In a camera head's motor unit, a frameless motor drives a hollow reducer. You design the sleeve that joins the motor's rotor to the reducer's input.

Datum is the input's end face, with distances measured away from the reducer. The input is 41.96 across, bored 29, with six M3 threads 4.5 deep on a 35.5 circle. The reducer's fixed case begins 6 beyond the datum, on the reducer's side. The rotor ring is 51 in bore and 17 long and must sit from 6.5 to 23.5. An encoder ring of the same bore, 6 wide, sits from 28.5 to 34.5. A fixed cable tube, 26 outside, runs through the middle.

Torque peaks at about 3 N m, and speed is 2,400 rpm. Thirty are needed a year.

Both rings must run true to the reducer, so the sleeve centres itself on the input. A recess 42 across and 3 deep slips over it, and its rim stops 3 short of the fixed case.

Outside, a 55 shoulder sets the rotor's place at 6.5. Behind it the sleeve is 50.94 across up to its end at 34.5, and both rings are glued there. At 3 N m the rotor's glue carries only about 120 N on 2,700 mm², so it needs no key.

Six M3 × 20 screws pass a 16.5 thick web and reach 3.5 into the input. Their heads lie inside a 43 bore, out of the way of the encoder. The web is bored 29 like the reducer, which leaves 1.5 round the fixed cable tube.

Turned 6061 keeps the fast side light. The rotor's seat and the bore are cut first in one set-up, then the recess from the other end.

The part in OpenSCAD (millimetres):

```openscad
// Rotor shaft. The datum, the input's end face, lies at z = -33.5; distances away from the reducer run toward -z.

$fn = 192;
eps = 0.01;

clear_3 = 3.4;  // clearance hole for M3, ISO 273

input_z = -33.5;
input_pcd = 35.5;
unit_bore = 29;
stator_z = -55;
stack = 13;
rotor_bore = 51;

r = rotor_bore / 2 - 0.03;
bore = unit_bore / 2;

function point(corner) = [corner[0], corner[1]];
function toward(a, b, distance) = a + (b - a) / norm(b - a) * distance;

// The half section of a round piece through [radius, z] or [radius, z, chamfer].
module profile(corners) {
    n = len(corners);
    polygon([
        for (k = [0 : n - 1])
            let (here = point(corners[k]))
            each len(corners[k]) > 2
                ? [for (j = [k + n - 1, k + 1]) toward(here, point(corners[j % n]), corners[k][2])]
                : [here]
    ]);
}

// Holes on a pitch circle that start at z and run up.
module holes(pcd, count, z, d, depth) {
    for (k = [0 : count - 1])
        rotate([0, 0, 360 * k / count])
            translate([pcd / 2, 0, z - eps])
                cylinder(d = d, h = depth + 2 * eps);
}

difference() {
    rotate_extrude()
        profile([
            [bore, input_z],
            [21, input_z],
            [21, input_z + 3, 0.3],
            [27.5, input_z + 3, 0.5],
            [27.5, stator_z + stack + 2],
            [r, stator_z + stack + 2],
            [r, -68, 0.5],
            [21.5, -68, 0.5],
            [21.5, -50],
            [bore, -50]
        ]);
    holes(input_pcd, 6, -50, clear_3, input_z + 50);
}
```
